- Job: the body of a servo motor. It holds the stator, carries its heat outward and joins the two end housings.
- Datum: front face; the rear face is 98 mm behind it.
- Stator: steel ring of 78.08 mm, 50.8 long, starting at 27.1 and entering from the rear. Peak torque 7.91 N m, also at 100 °C.
- In front of the ring, insulator feet reach radius 38.2, with a 3.1 mm gap between two of them at 0°. Resin fills the 9.2 mm before the ring.
- End housings: spigots 77.96 x 5.5 with O-rings. Their M4 clearance holes lie on a 93 mm circle, at 60, 150, 240 and 330° in front and 30, 120, 240 and 330° behind.
- Four M6 mounting bolts run past the corners, on a 100 mm circle, with 10 mm heads.
- Hosed down; 5,000 a year.

The section hardly changes along its length, so I extrude it in 6063-T6, saw it, bore both ends, tap it and paint the outside. It is 88.6 mm across the flats. The corners are rounded to 85 mm, which leaves a bolt head 2.5 mm.

The hollow is extruded at 76.8 mm and bored to 78. The part left unbored makes a 0.6 mm shoulder at 27.1 that stops the stator. One 3 mm rib from the die survives only in front of that shoulder. It enters the gap between the insulator feet, clocks the ring and keys the resin. That matters because the 0.08 mm shrink fit is nearly gone at 100 °C.

Two grooves above and two below, 3.3 mm deep, leave narrow ribs that hold half of the M4 threads; the others lie in the plain sides. Both mouths are chamfered to lead the O-rings in.

The part in build123d (millimetres):

```python
"""Stator housing."""

from functools import cache
from math import cos, hypot, radians, sin, tan
from build123d import *

FLANGE_T = 9.9
BODY, BODY_L, BODY_FLAT, BODY_ROUND, CHANNEL_BLEND = 88.6, 98, 54, 85, 4
GROOVE_FROM, GROOVE_TO, GROOVE_DEPTH = 11, 19, 3.3
BORE, BORE_EXTRUDED, SEAT_RAMP, SEAT_RELIEF = 78, 76.8, 2.2, 0.4
SPLINE_R = 36.9
SPLINE_W = 3
SPIGOT_SEAT = 6.5
SCREW_CIRCLE = 93
BODY_THREAD_L = 10.5
FRONT_SCREWS, REAR_SCREWS = (60, 150, 240, 330), (30, 120, 240, 330)
PITCH = {3: 0.5, 3.5: 0.6, 4: 0.7, 5: 0.8, 6: 1}
TAP_DRILL = {3: 2.5, 3.5: 2.9, 4: 3.3, 5: 4.2}
STACK_AT = 37


def polar(r, angle):
    return r * cos(radians(angle)), r * sin(radians(angle))


def lean(height, angle):
    return height * tan(radians(angle))


def outline(corners, plane=Plane.XY):
    """A closed sketch through corners (u, v) or (u, v, radius)."""
    with BuildSketch() as sketch:
        with BuildLine():
            Polyline(*[c[:2] for c in corners], close=True)
        make_face()
        for u, v, radius in (c for c in corners if len(c) == 3):
            fillet(sketch.vertices().sort_by_distance((u, v, 0))[0], radius)
    face = sketch.face()
    return plane * (face if face.normal_at().Z > 0 else -face)


def half_section(*corners):
    """Corners (r, z) or (r, z, radius), to be revolved about z."""
    return outline(corners, Plane.XZ)


def drilled_depth(d, depth):
    """How far the tap drill's point goes for a thread of that depth."""
    return depth + 1.5 * PITCH[d] + 0.2 + lean(TAP_DRILL[d] / 2, 20)


@cache
def tapped(d, depth):
    """A tapped hole that runs to -z, with the tap drill's end beyond it."""
    core, point = TAP_DRILL[d] / 2, drilled_depth(d, depth)
    with BuildPart() as hole:
        revolve(half_section((0, 0), (d / 2, 0), (d / 2, -depth), (core, -depth), (core, lean(core, 20) - point), (0, -point)), Axis.Z)
    return hole.part


def body_profile():
    """The extrusion's outside: flat sides, a channel for each mounting bolt, two grooves above and below."""
    with BuildSketch() as sketch:
        Rectangle(BODY, BODY_FLAT)
        Rectangle(BODY_FLAT, BODY)
        Circle(BODY_ROUND / 2)
        with GridLocations(GROOVE_FROM + GROOVE_TO, BODY, 2, 2):
            Rectangle(GROOVE_TO - GROOVE_FROM, 2 * GROOVE_DEPTH, mode=Mode.SUBTRACT)
        fillet([v for v in sketch.vertices() if abs(hypot(v.X, v.Y) - BODY_ROUND / 2) < 0.01], CHANNEL_BLEND)
        fillet([v for v in sketch.vertices() if abs(abs(v.Y) - BODY / 2 + GROOVE_DEPTH) < 0.01], 1.5)
        fillet([v for v in sketch.vertices() if max(abs(v.X), abs(v.Y)) > BODY / 2 - 0.01], 0.8)
    return sketch.sketch


def extruded_bore():
    """The extrusion's hollow, with its one rib."""
    with BuildSketch() as sketch:
        Circle(BORE_EXTRUDED / 2)
        with Locations((SPLINE_R, 0)):
            RectangleRounded(SPLINE_W, SPLINE_W, 0.4, align=(Align.MIN, Align.CENTER), mode=Mode.SUBTRACT)
    return sketch.sketch


def housing_bore():
    """Corners (r, z) between the lead-ins: the flange's seat, a way clear of the land that stops the stator, a relief, the stator's seat."""
    bore, clear, shoulder = BORE / 2, SPLINE_R - 0.3, STACK_AT - FLANGE_T
    return [(bore, SPIGOT_SEAT), (bore - 0.2, SPIGOT_SEAT), (clear, SPIGOT_SEAT + SEAT_RAMP), (clear, shoulder), (bore + SEAT_RELIEF, shoulder), (bore + SEAT_RELIEF, shoulder + 1), (bore, shoulder + 2)]


bore = BORE / 2
with BuildPart() as housing:
    extrude(body_profile(), BODY_L)
    extrude(extruded_bore(), BODY_L, mode=Mode.SUBTRACT)
    revolve(half_section((0, 0), (bore + 0.5, 0), (bore, 0.9), *housing_bore(), (bore, BODY_L - 0.9), (bore + 0.5, BODY_L), (0, BODY_L)), Axis.Z, mode=Mode.SUBTRACT)
    with Locations(*[Pos(*polar(SCREW_CIRCLE / 2, a)) * Rot(X=180) for a in FRONT_SCREWS],
                   *[Pos(*polar(SCREW_CIRCLE / 2, a), BODY_L) for a in REAR_SCREWS]):
        add(tapped(4, BODY_THREAD_L), mode=Mode.SUBTRACT)

result = housing.part
```
